Design the floor of the head of a driverless pallet truck; 200 are needed a year. Measure from the truck's centre line and the front face of the upright rear wall, which is 600 mm wide and joins the plate's back edge. The plate carries a 20 kg battery, 294 x 148 mm, centred 134 mm ahead, and a lift cylinder's foot, 110 x 59 mm, against the wall, which shares its 13.2 kN. Two castor wheels swivel through the plate, 240 mm to each side and 108 mm ahead, each sweeping a 139 mm circle. A speaker with four M4 screws on a 42 mm square sits 105 mm right, seen from the front, and 31 mm ahead, and must be heard below. Two posts stand 300 mm out and reach 38 mm ahead. Against the outside of each stands a leg of the sensor arch, 25 mm wide, which reaches as far ahead and comes down beside the plate. Ahead of the legs a skirt's inner face lies 319.5 mm out and 247.5 mm ahead, its front corners cut back from 189 mm out at the front to 209 mm ahead at the sides.

The plate has to tie the wall, the battery and the lift foot together, and let two wheels turn through it. I laser-cut it from 8 mm S355, which welds straight to the wall and gives M4 screws two diameters of thread without nuts.

The outline follows the skirt 1 mm inside it, and steps in to 300 mm a side at the posts. Each castor gets a 144 mm hole, 2.5 mm clear of the wheel's sweep all round. That leaves a 6.5 mm web at the plate's side; the skirt allows no more.

Seven 7 mm holes let the speaker's sound out, one in the middle and six on a 13 mm radius. Two more of the same size, 200 mm to each side near the front, hold the plate down while its edges are broken. All nine are chamfered on the underside. The four corners along the front are rounded to 6 mm.

CAD program (FreeCAD, mm):

```python
"""Base plate. x runs to the right as seen from the front, y to the back; the rear wall's front face is y = 38, the plate's underside z = 0."""

import FreeCAD as App
import Part
from FreeCAD import Vector
from math import atan, cos, degrees, pi, radians, sin, tan

SIDES = (1, -1)
LEAD_IN = 0.5
HEAD_HALF = 325
FRONT_Y = -215
FRONT_HALF = 190
CORNER_Y = -175
SIDE_END_Y = -2
FACET = degrees(atan((CORNER_Y - FRONT_Y) / (HEAD_HALF - FRONT_HALF)))
SKIRT_T = 3
SKIRT_OUT = 2.5
SKIRT_IN = SKIRT_OUT + SKIRT_T
BASE_T = 8
TOOLING_HOLES = [(s * 200, -170) for s in SIDES]  # the base plate is screwed down by them while its edges are broken
WALL_Y = 38
WALL_HALF = 300
CASTOR_X = 240
CASTOR_Y = -70
CASTOR_WELL = 144
SPEAKER_AT, SPEAKER_SCREWS, SOUND_HOLE_D = (105, 7), (42, 42), 7


def grid(size, at=(0, 0)):
    """The corners of a rectangle of holes; a size of 0 gives a pair."""
    return [(at[0] + x, at[1] + y) for x in sorted({-size[0] / 2, size[0] / 2}) for y in sorted({-size[1] / 2, size[1] / 2})]


def holes(shape, spots, d):
    return shape.cut([Part.makeCylinder(d / 2, BASE_T + 2, Vector(x, y, -1)) for x, y in spots])


def seats(shape, spots, d):
    """Holes, each with a chamfer at its mouth."""
    shape = holes(shape, spots, d)
    return shape.cut([Part.makeCone(d / 2 + LEAD_IN, d / 2, LEAD_IN, Vector(x, y, 0)) for x, y in spots])


def outline(points):
    """A closed outline."""
    return Part.Face(Part.makePolygon([Vector(x, y, 0) for x, y in points + points[:1]]))


def mirrored(points):
    """The right half of an outline, and its image."""
    return points + [(-x, y) for x, y in points[::-1]]


def facet(run, inset):
    """A point on the head's right front facet: run from the corner, inset from the head's outer face, which lies 5.5 outside the skirt's inner face."""
    c, s = cos(radians(FACET)), sin(radians(FACET))
    return HEAD_HALF - run * c - inset * s, CORNER_Y - run * s + inset * c


def corner(inset):
    return facet(inset * tan(radians(45 - FACET / 2)), inset)


def half_plan(inset):
    """The right half of the head's plan, from the arch leg to the front."""
    return [(HEAD_HALF - inset, SIDE_END_Y), corner(inset), (FRONT_HALF - inset * tan(radians(FACET / 2)), FRONT_Y + inset)]


plan = half_plan(SKIRT_IN + 1)
part = outline(mirrored([(WALL_HALF, WALL_Y), (WALL_HALF, SIDE_END_Y)] + plan)).extrude(Vector(0, 0, BASE_T))
# the upright edges at the front corners
part = part.makeFillet(6, [e for e in part.Edges
                           if abs(e.CenterOfMass.z - BASE_T / 2) < 0.01 and e.CenterOfMass.y < SIDE_END_Y - 1])
part = holes(part, grid((2 * CASTOR_X, 0), (0, CASTOR_Y)), CASTOR_WELL)
sound_holes = [SPEAKER_AT] + [(SPEAKER_AT[0] + 13 * cos(k * pi / 3), SPEAKER_AT[1] + 13 * sin(k * pi / 3)) for k in range(6)]
part = seats(part, sound_holes + TOOLING_HOLES, SOUND_HOLE_D)  # their mouths are chamfered on the underside
part = holes(part, grid(SPEAKER_SCREWS, SPEAKER_AT), 4)

result = part
Part.show(result)
```
